The drive shaft of a screw compressor leaves its cast-iron housing through this cover, which also closes both bearing bores.

- Datum: the housing's end face, on the drive shaft's axis. A second shaft lies 55 mm beside it.
- Drive bearing: 52 mm bore, outer ring 3 mm inside the face. Second bearing: 47 mm bore, ring flush, shaft end 1.5 mm proud. Hold both rings endwise.
- A 30 x 40 x 7 mm shaft seal with a PTFE lip runs on a 30 mm ring that ends 14 mm outside the face.
- An oil jet, 34 mm outward of the drive shaft and 22 mm below it, must feed both bearings.
- Six M6 threads, 38 mm from the nearer shaft: above and below each, and one at each outer end.
- Room: a 94 mm wide slot, rounded about both shafts. The pulley starts 22 mm out.
- Up to 14 bar behind it after a stop; oil up to 110 °C.
- 800 a year.

Two bearing rings, a seal and an oil feed have to share one plate. I cast it in iron, like the housing, so that both grow alike when hot; it needs no core.

A spigot of 51.95 mm, 3 mm long, centres the seal in the 52 mm bore and reaches the drive bearing's ring. The flat face holds the other ring. Anaerobic flange sealant closes the joint, as a gasket's thickness would leave both rings loose. Recesses of 44 and 39 mm leave about 4 mm of each outer ring covered; the second is 3 mm deep, so it clears the shaft end by 1.5 mm.

The seal goes in from the inside against a shoulder, so pressure pushes it home. One 4 mm groove leads oil from the jet to the drive bearing, another leads it on to the second.

The outline is 92 mm wide, 1 mm clear of the slot all round. The boss ends 4 mm before the pulley. At 14 bar the bores, less the 30 mm ring that passes through, push on the cover with 1.4 · π/4 · (52² − 30² + 47²) = 4.4 kN, or 735 N for each M6 screw.

CAD program (CadQuery, mm):

```python
"""Seal cover."""

from math import atan2, degrees, hypot, radians, tan
import cadquery as cq

M6_THROUGH = 6.6  # clearance holes
DRAFT, CAST_R, STOCK = 1.5, 3, 2.5  # sand castings: draft, fillets and machining stock
ROTOR_GAP = 55
NU205_OUTSIDE, NU205_X = 52, 3  # x: where the drive bearing's outer ring begins
NU204_OUTSIDE = 47
SEAL = (30, 40, 7)
SEAL_X = -13
MID = ROTOR_GAP / 2
COVER_T = 12
SPOT = 2
COVER_BOLTS = [(-38, 0), (ROTOR_GAP + 38, 0), *[(y, z) for y in (0, ROTOR_GAP) for z in (-38, 38)]]
SPIGOT_PLAY = 0.05
OIL_GROOVE = 4
GALLERY = (-34, -22)

SEAL_COVER_GROOVES = [(GALLERY, (-16, -10.5), 1.5), ((18, 0), (ROTOR_GAP - 16, 0), 2)]

BACK = -COVER_T - SPOT

# The casting, from the machined joint face to the seal's boss
radius = 46 - STOCK * tan(radians(DRAFT))
body = (
    cq.Workplane("YZ")
    .center(MID, 0)
    .slot2D(ROTOR_GAP + 2 * radius, 2 * radius)
    .extrude(BACK, taper=DRAFT)
)
seal_boss = (
    cq.Workplane("YZ", origin=(-5, 0, 0))
    .circle(54 / 2)
    .extrude(SEAL_X, taper=2 * DRAFT)
)
body = (
    body.union(seal_boss)
    .edges(cq.selectors.BoxSelector((BACK - 0.1, -28, -28), (BACK + 0.1, 28, 28), boundingbox=True))
    .fillet(CAST_R)
)

# centres the seal and holds the outer ring
spigot = cq.Workplane("YZ").circle((NU205_OUTSIDE - SPIGOT_PLAY) / 2).extrude(NU205_X)
body = body.union(spigot)

for a, b, depth in SEAL_COVER_GROOVES:
    dy, dz = b[0] - a[0], b[1] - a[1]
    groove = (
        cq.Workplane("YZ", origin=(-depth, 0, 0))
        .center((a[0] + b[0]) / 2, (a[1] + b[1]) / 2)
        .slot2D(hypot(dy, dz) + OIL_GROOVE, OIL_GROOVE, degrees(atan2(dz, dy)))
        .extrude(depth + 5)
    )
    body = body.cut(groove)

# The seal's stepped bore, with a lead-in
relief_r, seal_r, shaft_r = (NU205_OUTSIDE - 8) / 2, SEAL[1] / 2, (SEAL[0] + 2) / 2
seal_bore = (
    cq.Workplane("XY")
    .polyline([
        (NU205_X, 0),
        (NU205_X, relief_r),
        (-3, relief_r),
        (-3, seal_r + 1),
        (-4, seal_r),
        (SEAL_X, seal_r),
        (SEAL_X, shaft_r),
        (SEAL_X - 6, shaft_r),
        (SEAL_X - 6, 0),
    ])
    .close()
    .revolve(360, (0, 0, 0), (1, 0, 0))
)
bearing_relief = (
    cq.Workplane("YZ")
    .center(ROTOR_GAP, 0)
    .circle((NU204_OUTSIDE - 8) / 2)
    .extrude(-3)
)
body = body.cut(seal_bore).cut(bearing_relief)

# Bolt holes, spotfaced from the back
bolt_holes = (
    cq.Workplane("YZ", origin=(BACK - 1, 0, 0))
    .pushPoints(COVER_BOLTS)
    .circle(M6_THROUGH / 2)
    .extrude(COVER_T + SPOT + 2)
)
spotfaces = (
    cq.Workplane("YZ", origin=(BACK, 0, 0))
    .pushPoints(COVER_BOLTS)
    .circle(11.5 / 2)
    .extrude(SPOT)
)

result = body.cut(bolt_holes).cut(spotfaces)
```
